Design the lid that closes the end of a robot's elbow, where a locknut and shaft end sit in a deep recess.

- The recess is 96 mm in diameter, as cast. Its rim is machined flat and is about 125 mm across.
- Four M6 threads in the rim, on a 111 mm circle at 45°, take up to 14 mm of screw.
- The shaft's end is 96 mm behind the rim.
- It carries no load beyond a knock from a passing carton, but it must keep dust out and have nothing that catches sacks.
- It comes off when the bearings are adjusted.
- It rides on the moving arm, so keep it light.
- 150 a year, and no moulds or dies.

A round lid turned from 6061-T6 bar suits 150 a year and weighs about a third of a steel one. It is 124 mm across, just inside the rim, so no edge stands proud. The outer corner is bevelled 2 mm, so that sacks slide off.

A shallow spigot, 94 mm in diameter and 4 mm long, drops into the recess and finds the middle. It is 2 mm smaller than the bore because that bore is only cast; a close fit could jam.

The lid is 10 mm thick so that the screw heads can disappear. The counterbores are 6.5 mm deep, which puts an M6 head 0.5 mm below the surface and leaves 3.5 mm to clamp. M6 × 16 screws then reach 12.5 mm into the rim. It is tumbled and painted.

The part in FreeCAD (millimetres):

```python
"""Elbow cap."""

import FreeCAD as App
import Part
from FreeCAD import Vector
from math import cos, radians, sin

LEAD_IN = 0.8
CLEAR = {3: 3.4, 4: 4.5, 5: 5.5, 6: 6.6, 8: 9, 10: 11, 12: 13.5, 16: 17.5, 20: 22}
HEAD = {3: 5.5, 4: 7, 5: 8.5, 6: 10, 8: 13, 10: 16, 12: 18, 16: 24, 20: 30}


def polar(r, angle, centre=(0, 0)):
    return centre[0] + r * cos(radians(angle)), centre[1] + r * sin(radians(angle))


def circle_of(d, count, start=0.0, centre=(0, 0)):
    return [polar(d / 2, start + 360 * k / count, centre) for k in range(count)]


ELBOW_CAP_SCREWS = 111
ELBOW_ROOM = 96
C = LEAD_IN


def flange_holes(points, z, size, thick, sunk):
    """Clearance holes from the face at z, and the counterbores of their heads."""
    cuts = []
    for x, y in points:
        cuts.append(Part.makeCylinder((HEAD[size] + 1) / 2, sunk, Vector(x, y, z)))
        cuts.append(Part.makeCylinder(CLEAR[size] / 2, thick + 1, Vector(x, y, z)))
    return cuts


CAP_THICK = 10
CAP_SINK = 6.5


def elbow_cap():
    r = (ELBOW_ROOM - 2) / 2
    edge = Part.makeCone(120 / 2, 124 / 2, 2, Vector(0, 0, -CAP_THICK))
    flange = Part.makeCylinder(124 / 2, CAP_THICK - 2, Vector(0, 0, 2 - CAP_THICK))
    spigot = Part.makeCylinder(r, 4 - C)
    lead_in = Part.makeCone(r, r - C, C, Vector(0, 0, 4 - C))
    return edge.multiFuse([flange, spigot, lead_in]).removeSplitter()


def elbow_cap_holes():
    return flange_holes(circle_of(ELBOW_CAP_SCREWS, 4, 45), -CAP_THICK, 6, CAP_THICK, CAP_SINK)


result = elbow_cap()
for hole in elbow_cap_holes():
    result = result.cut(hole)
result = result.removeSplitter()
Part.show(result)
```
